- Front of a control panel: it carries the circuit board and frames its displays and keys under a thin foil. Datum: the panel's middle, x right, y up.
- It lies on foam round a 164 × 134 opening, under a 190 × 160 bezel with M3 screws at (±89, ±74).
- Board 156 × 126, its front 8 behind the plate's front. M3 fixings at (±72, ±57), (−3, 21) and (−3, −31).
- Six displays, 22.5 × 14: x = −26 at y = 34, 8, −18 and −44; x = 48 at y = 34 and 8.
- Thirteen keys, 9 across: x = −63 and −49 at y = 34, 8 and −18; x = 11 and 25 at y = 34 and 8; (11, −18), (−54, −44) and (2, −44).
- Finger pressure, powder dust; 100 a year.

The foil needs a flat, smooth bed with no screw heads under it. So the board hangs on standoffs pressed into six 4.2 mm holes. The two near the middle support it where fingers press.

The plate is 2 mm aluminium 5052-H32, 190 × 160 with 5 mm corners to match the bezel. A laser cuts every opening in one go, which suits 100 a year without a press tool. It's then powder coated, with the standoffs' holes masked.

Displays get windows of 23.5 × 15 and keys get 10 mm holes. That leaves 0.5 mm all round, so the board's position may scatter a little and no key rubs. Neighbouring key holes still have 4 mm of metal between them. The four bezel screws pass through 3.4 mm holes, 6 from the edges.

The model, in build123d:

```python
"""Face plate."""

from build123d import *

CLEAR = {3: 3.4, 4: 4.5, 5: 5.5, 6: 6.6, 8: 9, 10: 11, 12: 13.5}  # ISO 273 medium
STANDOFF_HOLE = {3: 4.2, 4: 7.1}
SIDES = (1, -1)
PANEL = (190, 160)
PANEL_SCREWS = (89, 74)
FACE_T = 2
BOARD_HOLES = ((-72, -57), (72, -57), (-72, 57), (72, 57), (-3, 21), (-3, -31))
PANEL_ROWS, PANEL_COLUMNS, BOTTOM_ROW, KEY_PITCH = (34, 8, -18), (-26, 48), -44, 14
READOUT, KEY_D = (22.5, 14), 9
READOUTS = (*((u, v) for v in PANEL_ROWS for u in PANEL_COLUMNS if (u, v) != (PANEL_COLUMNS[1], PANEL_ROWS[2])), (PANEL_COLUMNS[0], BOTTOM_ROW))
KEYS = (*((u - 23 - n * KEY_PITCH, v) for u, v in READOUTS[:5] for n in (1, 0)), (PANEL_COLUMNS[1] - 23 - KEY_PITCH, PANEL_ROWS[2]))
OFF_KEY, ON_KEY = (PANEL_COLUMNS[0] - 28, BOTTOM_ROW), (PANEL_COLUMNS[0] + 28, BOTTOM_ROW)
THROUGH = 3000
PLANES = {"x": Plane.YZ, "y": Plane.XZ, "z": Plane.XY}


def prism(sketch, axis, start=-THROUGH, end=THROUGH, mode=Mode.ADD):
    way = -1 if axis == "y" else 1
    extrude(PLANES[axis].offset(way * start) * sketch, amount=way * (end - start), dir=PLANES[axis].z_dir, mode=mode)


def rod(axis, d, start, end, spots=((0, 0),), mode=Mode.ADD):
    with BuildSketch() as circles:
        with Locations(*spots):
            Circle(d / 2)
    prism(circles.sketch, axis, start, end, mode)


def holes(axis, d, spots=((0, 0),), start=-THROUGH, end=THROUGH):
    rod(axis, d, start, end, spots, Mode.SUBTRACT)


def pad(axis, width, height, start, end, spots=((0, 0),), radius=0, mode=Mode.ADD):
    with BuildSketch() as shapes:
        with Locations(*spots):
            RectangleRounded(width, height, radius) if radius else Rectangle(width, height)
    prism(shapes.sketch, axis, start, end, mode)


def windows(axis, width, height, spots=((0, 0),), radius=0, start=-THROUGH, end=THROUGH):
    pad(axis, width, height, start, end, spots, radius, Mode.SUBTRACT)


def grid(u, v, centre=(0, 0)):
    return [(centre[0] + a * u, centre[1] + b * v) for a in SIDES for b in SIDES]


BEZEL_SCREWS = grid(*PANEL_SCREWS)

with BuildPart() as plate:
    pad("z", *PANEL, 0, FACE_T, radius=5)
    windows("z", READOUT[0] + 1, READOUT[1] + 1, READOUTS, 0.5)
    holes("z", KEY_D + 1, [*KEYS, OFF_KEY, ON_KEY])
    holes("z", STANDOFF_HOLE[3], BOARD_HOLES)
    holes("z", CLEAR[3], BEZEL_SCREWS)

result = plate.part
```
